Main rotor shaft for a hand-turned toy helicopter, 500,000 a year. Heights are from the shaft's lower end; the table is 0.4 mm below it, or 0.2 mm when the shaft sinks to the bottom of its end play.

| Height, mm | Neighbour |
|---|---|
| 0 to 7.8 | thumb wheel, gripping |
| 15.6 to 23.4 | lower bearing, round 4.9 mm hole |
| 23.6 to 31.4 | gear, gripping |
| 31.6 to 39.4 | upper bearing, round 4.9 mm hole |
| 39.6 to 47.4 | stop bush, gripping |
| 47.6 to 55.9 | rotor hub's blind socket, gripping |

The gripping parts have the kit's cross holes, for arms 1.8 mm thick. They are 4.76 mm across one pair of arm tips and clear the other pair. Everything is pushed together by hand. The shaft carries 124 N·mm when a child pushes a blade and holds the tail rotor.

One section must both grip and run, so the shaft is a cross 4.8 mm over its rounded tips. That is 0.04 mm tight in the gripping parts and 0.1 mm free in the bearings. Its length is 55.8 mm, 0.1 mm short of the socket's floor.

In acetal it slides well in the bearings. Twisting gives 124 × 1.8 / 15 mm⁴, about 15 MPa, which the material carries easily.

It is injection moulded, parted lengthwise through two arms. The gate needs care. A stub on the top end would hold the hub off, one on the lower end could use up the 0.2 mm left over the table, and one on a tip would spoil a fit. So it lies in a pocket 2.4 mm long and 0.6 mm deep in one arm, 3.9 mm from the lower end. There it is hidden in the thumb wheel, on an arm that the wheel leaves clear.

The ends are eased to lead into the cross holes.

The part in CadQuery (millimetres):

```python
"""Mast, along x with its middle at the origin. Its lower end is at x = -27.9."""

import cadquery as cq

U = 8
PLAY = 0.2
AXLE, ARM, ARM_FILLET, AXLE_END, AXLE_LEAD = 4.8, 1.8, 0.4, 0.5, 0.2
GATE_POCKET, GATE_SINK = 2.4, 0.6  # keeps a shaft's gate vestige under the tip of its arm
MAST = 7


def axle(units):
    """A cross axle along x, with a lead-in on the tips and flanks at each end."""
    length = units * U - PLAY
    arms = (
        cq.Workplane("XY")
        .box(length, 2 * AXLE, ARM)
        .union(cq.Workplane("XY").box(length, ARM, 2 * AXLE))
        .edges(cq.selectors.BoxSelector((-1, -ARM, -ARM), (1, ARM, ARM)))
        .fillet(ARM_FILLET)
        .faces("<X or >X")
        .edges()
        .chamfer(AXLE_LEAD)
    )
    rod = (
        cq.Workplane("YZ", origin=(-length / 2, 0, 0))
        .transformed(rotate=(0, 0, 45))
        .circle(AXLE / 2)
        .extrude(length)
        .edges("%CIRCLE")
        .fillet(AXLE_END)
    )
    return rod.intersect(arms)


def shaft_gate(units):
    """The floor of a shaft's gate pocket: inside the thumb wheel at the lower end, on an arm that the wheel leaves clear."""
    return (1 - units) * U / 2, AXLE / 2 - GATE_SINK, 0


units = MAST

pocket = (
    cq.Workplane("XY")
    .box(GATE_POCKET, ARM, 2 * ARM, centered=(True, False, True))
    .edges("|Z")
    .fillet(ARM_FILLET)
    .translate(shaft_gate(units))
)

result = axle(units).cut(pocket)
```
